- Moving plate of a power-off brake. Springs push it against a friction disc; a magnet pulls it back by 0.15 mm.
- Magnet: poles from 20 to 32 mm and from 48 to 67 mm diameter, joined at the back by 3.8 mm of iron.
- Six springs of 40 N press on it at radius 28 mm.
- Friction disc: rubs between 38 and 49 mm diameter. Of the brake's 3.7 N m, half comes through this plate.
- Three fixed round posts, 6 mm thick, stand at radius 28 mm, at 30°, 150° and 270°. They are all it can lean on.
- At 90° a fixed connector 5.9 mm wide passes through its plane, from radius 28.25 outward.
- A ring of 18.6 mm on the shaft turns inside it. The housing's bore is 70.5 mm.
- 20,000 a year, in a dry, warm motor.

This plate closes a magnetic circuit and rubs on a lining, so it wants soft iron with flat faces. Mild steel, blanked and then ground on both sides, gives both at low cost.

- It is 3.8 mm thick, like the iron at the magnet's back, so neither throttles the flux before the other.
- The outside is 67 mm, to cover the outer pole.
- Three open notches, 6.15 mm wide, slide on the posts and take the torque: 1.85 N m / 0.028 m / 3 = 22 N each. The 0.15 mm of play lets the plate move freely, at the price of a little rotation under load.
- The notches end at radius 24.9, just outside the lining's 24.5, so the rubbing band stays whole.
- A fourth notch, 8 mm wide with its floor at radius 27.3, clears the connector by about 1 mm at its sides and floor, and by 0.58 mm at its rounded corners.
- The 21.5 mm bore clears the shaft's ring by 1.45 mm all round.

The part in CadQuery (millimetres):

```python
"""Armature. Three notches slide on the spacers and take the torque; the fourth clears the socket."""

import cadquery as cq

BRAKE_D = 67
LEAD_WAY_W, LEAD_WAY_FLOOR, LEAD_WAY_R = 8, 27.3, 2  # notch for the coil's socket: its width, the radius of its floor, its corner radius
ARMATURE_T = 3.8
ARMATURE_BORE = 21.5
SPACER_D = 6
SPACER_PLAY = 0.15
BRAKE_BOLT_R = 28
BRAKE_BOLT_ANGLE = 30


def lead_way(floor):
    """The notch at 90 degrees, in which the coil's socket lies."""
    out = BRAKE_D / 2 + LEAD_WAY_R + 0.5
    return (
        cq.Workplane("XY")
        .center(0, (floor + out) / 2)
        .rect(LEAD_WAY_W, out - floor)
        .extrude(ARMATURE_T)
        .edges("|Z")
        .fillet(LEAD_WAY_R)
    )


spacer_notches = (
    cq.Workplane("XY")
    .polarArray(BRAKE_BOLT_R + SPACER_D / 2, BRAKE_BOLT_ANGLE, 360, 3)
    .slot2D(2 * SPACER_D + SPACER_PLAY, SPACER_D + SPACER_PLAY)
    .extrude(ARMATURE_T)
)

armature = (
    cq.Workplane("XY")
    .circle(BRAKE_D / 2)
    .circle(ARMATURE_BORE / 2)
    .extrude(ARMATURE_T)
    .cut(spacer_notches)
    .cut(lead_way(LEAD_WAY_FLOOR))
)

result = armature
```
